Under the rim of a lifting deck hangs a loose frame. If the deck comes down on something, the frame is pushed up and trips switches. This part is the front or rear side of that frame; 120 are needed a year.

Sizes are from the bar's middle and its outer face:
- The frame's outer corners lie at ±938 mm.
- It hangs on two fixed upright pins of 8 mm, at ±600 mm and 15 mm in. Large washers of 18 mm under it hold it up, and it rises 25 mm.
- The pins are placed within 0.5 mm. One of them guides the bar; the other must never bind.
- Corner pieces join it to its neighbours with M5 screws at ±900 mm, 14 mm in. Each has a rib that fills a 12 mm gap across the mitre.
- It must be light enough to rise at a touch, and stand indoor knocks.

The bar needs a flat top to hang by and a deep face to meet an obstacle. An angle gives both: 50 mm high, 25 mm wide, 3 mm thick, with the flange on top. Extruded in 6063-T6 it weighs about 1.1 kg, so a light touch lifts it. Steel would weigh nearly three times as much.

The ends are mitred at 45° and cut back to 1,859 mm along the outer face, which leaves the 12 mm gap for the corner rib. Two 5.5 mm holes take the M5 screws.

The hanging holes differ on purpose. One is 10 mm and guides the bar with 1 mm of play all round. The other is 14 mm, so its pin has 3 mm and cannot jam when the bar tilts or the frame is slightly out of square. The 18 mm washer still holds it. A shallow groove runs along the outer face, and anodising protects the surface.

The part in FreeCAD (millimetres):

```python
"""End bar."""

import math
import FreeCAD as App
import Part
from FreeCAD import Vector

DECK_W = 1900
BAR = (25, 50, 3)
BAR_INSET = 12
BAR_GAP = 12
BAR_GROOVE = (3, 1, 24)  # along its outer face: width, depth, height
HANGER_AT = 600
HANGER_INSET = 27
HANGER_HOLE = 14
GUIDE_HOLE = 10  # one each in the front and rear bars, at opposite corners of the frame, which is squared to their pins before its corners are tightened
CORNER_SCREW = (38, 14)
SIDES = (1, -1)


def bar_length(side):
    """Along the outer corner of the angle."""
    return side - 2 * BAR_INSET - BAR_GAP * math.sqrt(2)


def bar_section():
    """The outer face is on y = 0, the lower edge on z = 0."""
    (width, height, wall), (wide, deep, high) = BAR, BAR_GROOVE
    return [(0, 0), (wall, 0), (wall, height - wall), (width, height - wall), (width, height), (0, height), (0, high + wide / 2), (deep, high + wide / 2), (deep, high - wide / 2), (0, high - wide / 2)]


def bar_holes(side):
    """Each is (x, y, diameter), in the flange. An end bar has one guide hole."""
    hangers = [(k * HANGER_AT, HANGER_INSET - BAR_INSET, GUIDE_HOLE if (side, k) == (DECK_W, 1) else HANGER_HOLE) for k in SIDES]
    return hangers + [(k * (side / 2 - BAR_INSET - CORNER_SCREW[0]), CORNER_SCREW[1], 5.5) for k in SIDES]


def prism(points, direction):
    return Part.Face(Part.makePolygon(points + points[:1])).extrude(direction)


side = DECK_W

bar = prism([Vector(-side / 2, y, z) for y, z in bar_section()], Vector(side, 0, 0))
half, width = bar_length(side) / 2, BAR[0]
outline = [Vector(-half, 0, 0), Vector(half, 0, 0), Vector(half - width, width, 0), Vector(width - half, width, 0)]
bar = bar.common(prism(outline, Vector(0, 0, BAR[1])))
for x, y, d in bar_holes(side):
    bar = bar.cut(Part.makeCylinder(d / 2, 2 * BAR[1], Vector(x, y, 0)))

result = bar.removeSplitter()
Part.show(result)
```
